- Cover for the two position switches of a valve actuator. It must also show the valve's position and hold the electrical socket.
- It sits on a flat steel plate 70 mm wide. Datum: the plate's surface, at mid-stroke of the flag; x along the stroke, y across.
- Plate threads: M3 at x ±58, y ±12.
- Flag: an 8 mm rod that stands 30.9 mm off the plate and travels from x −38 to +38 on y 0. Its end must be visible, with both end positions marked.
- Switches with brackets and terminals: within x ±41, y 3 to 30, up to 13 mm high.
- Socket: round, 12 mm thread, fixed by a nut, facing away from the plate; its solder pins reach 10 mm inward.
- Load: a plug pushed on by hand. 24 V, room air to 60 °C, clean room.
- 300 a year, with no budget for press tools.

Laser cutting and folding need no special tool, which suits 300 a year. One blank of 1 mm 304 sheet makes the whole box: the top stays flat, and four walls fold down. Stainless steel needs no paint that could flake in a clean room.

The box is 100 x 68 mm and 34 mm high. Inside, 33 mm of height leaves 2.1 mm over the flag. The 68 mm width stays within the plate and clears the switch terminals.

A slot 84 mm long and 4 mm wide shows the flag's end over its whole travel. Two short slits at x ±38 mark open and shut, cut in the same pass, so nothing has to be printed. The socket's 12.2 mm hole is at y 18, to one side of the flag's path.

A tab turns outward from each end wall, so the screws can be reached from outside. Their 4 mm holes give the M3 screws 0.5 mm of play for folding errors. The long walls stop 0.5 mm above the plate, so the box rests on its tabs. Open corners keep the bends from tearing.

The part in CadQuery (millimetres):

```python
"""Sensor box."""

import cadquery as cq

TRAVEL, CAM_STROKE = 60, 16
STROKE = TRAVEL + CAM_STROKE
SHEET = 1
BOX_L = 100
BOX_W = 68
BOX_H = 34
TAB_L, TAB_W, BEND_R, CORNER_GAP, WALL_GAPS = 13, 39, 1, 2.5, (5, 0.5)
BOX_SCREWS = [(x, y) for x in (-58, 58) for y in (-12, 12)]
WINDOW_W, TICK, SOCKET_Y, SOCKET_HOLE = 4, (1.2, 5, -7), 18, 12.2
SLOT_W = 4
OUTER_R = BEND_R + SHEET


def box_openings():
    """The indicator slot, its marks for open and shut, and the connector's hole."""
    return (
        cq.Workplane("XY")
        .slot2D(STROKE + 2 * WINDOW_W, WINDOW_W)
        .pushPoints([(-STROKE / 2, TICK[2]), (STROKE / 2, TICK[2])])
        .rect(*TICK[:2])
        .pushPoints([(0, SOCKET_Y)])
        .circle(SOCKET_HOLE / 2)
        .extrude(BOX_H)
    )


def folded_sheet(plane, span, width, gap):
    """The top with two opposite walls bent down from it, open below the gap."""
    return (
        cq.Workplane(plane)
        .moveTo(-span / 2, gap)
        .vLineTo(BOX_H - OUTER_R)
        .tangentArcPoint((OUTER_R, OUTER_R))
        .hLineTo(span / 2 - OUTER_R)
        .tangentArcPoint((OUTER_R, -OUTER_R))
        .vLineTo(gap)
        .hLine(-SHEET)
        .vLineTo(BOX_H - OUTER_R)
        .tangentArcPoint((-BEND_R, BEND_R))
        .hLineTo(-span / 2 + OUTER_R)
        .tangentArcPoint((-BEND_R, -BEND_R))
        .vLineTo(gap)
        .close()
        .extrude(width / 2 - CORNER_GAP, both=True)
    )


# a tab turns outward from each end wall
tab = (
    cq.Workplane("XZ")
    .moveTo(BOX_L / 2 - SHEET, TAB_L / 2)
    .vLineTo(OUTER_R)
    .tangentArcPoint((OUTER_R, -OUTER_R))
    .hLineTo(BOX_L / 2 + TAB_L)
    .vLine(SHEET)
    .hLineTo(BOX_L / 2 + BEND_R)
    .tangentArcPoint((-BEND_R, BEND_R))
    .vLineTo(TAB_L / 2)
    .close()
    .extrude(TAB_W / 2, both=True)
)

box = (
    folded_sheet("XZ", BOX_L, BOX_W, WALL_GAPS[0])
    .union(folded_sheet("YZ", BOX_W, BOX_L, WALL_GAPS[1]))
    .union(tab)
    .union(tab.mirror("YZ"))
    .cut(box_openings())
    .cut(cq.Workplane("XY").pushPoints(BOX_SCREWS).circle(SLOT_W / 2).extrude(BOX_H))
)

result = box
```
